Four small cameras hang under a round masthead platform and look outward. Each needs a bracket; that makes 480 a year.

Use the platform's underside and its centre as datum. For each camera the platform has two 4.5 mm holes, 20 mm apart, at a radius of 107. The platform's edge is at 165. The camera is 42 mm square and 40 deep, and weighs 85 g. Its flat back stands upright at a radius of 131.7, with its centre 29 mm down. It has two M3 threads, 24 mm apart, level with that centre. Its 4 mm lead leaves the back 10 mm below the centre.

Waves shake the masthead at up to 2 g, and the picture must stay steady. Salt spray and sun. The screws are tightened from below with a hex key.

An upright face below a level one calls for a single bend. I cut the blank by laser from 2.66 mm 5052, which folds without cracking and stands salt air, and anodise it.

The foot is 40 mm wide, with two 4.5 mm holes. They lie 22 mm inside the upright leg, so a hex key passes straight up beside it. The leg is also 40 mm wide, about the camera's width, and hangs 52.7 mm below the platform, to just past the camera's lower edge. Nearly all of the camera's back is then supported.

Two 3.4 mm holes take its screws. A 10 mm hole lets the lead through to the sheltered side.

Load doesn't set the thickness. At 2 g the camera pulls with 1.7 N, 29 mm down: 49 N mm on 47 mm³, about 1 MPa. The sheet is there for stiffness, so the picture doesn't shake.

The part in FreeCAD (millimetres):

```python
"""Camera bracket, drawn as it hangs for the aft camera: X points aft, which is outward. Z = 0 is the platform's underside, and X = 0 lies 126 aft of the platform's centre."""

import math

import FreeCAD as App
import Part
from FreeCAD import Vector

SIDES = (-1, 1)  # port, starboard
UP = Vector(0, 0, 1)
AFT = Vector(1, 0, 0)
CLEAR = {3: 3.4, 4: 4.5, 5: 5.5, 6: 6.6, 8: 9}  # ISO 273 clearance holes
SHEET = 2.66
BEND_R = 3
CAMERA_DROP = 29
CAMERA_HOLES = 12
CAMERA_BRACKET_HOLES = (-19, 10)


def bore(place, up, d, depth):
    """A hole that goes down from the place."""
    return Part.makeCylinder(d / 2, depth, place, -up)


def side(x, z):
    """A point of the side profile, on the port edge."""
    return Vector(x, -20, z)


def bend(r):
    """A quarter arc of the bend, from the plate to the leg."""
    z = -SHEET - BEND_R
    c = r * math.sqrt(0.5)
    return Part.Arc(side(0, z + r), side(c, z + c), side(r, z)).toShape()


tip = -SHEET - 50
bend_end = -SHEET - BEND_R
plate = Part.makePolygon([side(0, -SHEET), side(-28, -SHEET), side(-28, 0), side(0, 0)])
leg = Part.makePolygon([
    side(BEND_R + SHEET, bend_end),
    side(BEND_R + SHEET, tip),
    side(BEND_R, tip),
    side(BEND_R, bend_end),
])
profile = Part.Wire(plate.Edges + [bend(BEND_R + SHEET)] + leg.Edges + [bend(BEND_R)])
bracket = Part.Face(profile).extrude(Vector(0, 40, 0))

holes = []
for end in SIDES:
    holes.append(bore(Vector(CAMERA_BRACKET_HOLES[0], end * CAMERA_BRACKET_HOLES[1], 0), UP, CLEAR[4], SHEET))
for end in SIDES:
    holes.append(bore(Vector(BEND_R + SHEET, end * CAMERA_HOLES, -CAMERA_DROP), AFT, CLEAR[3], SHEET))
holes.append(bore(Vector(BEND_R + SHEET, 0, -CAMERA_DROP - 10), AFT, 10, SHEET))  # the camera's lead

result = bracket.cut(holes)
Part.show(result)
```
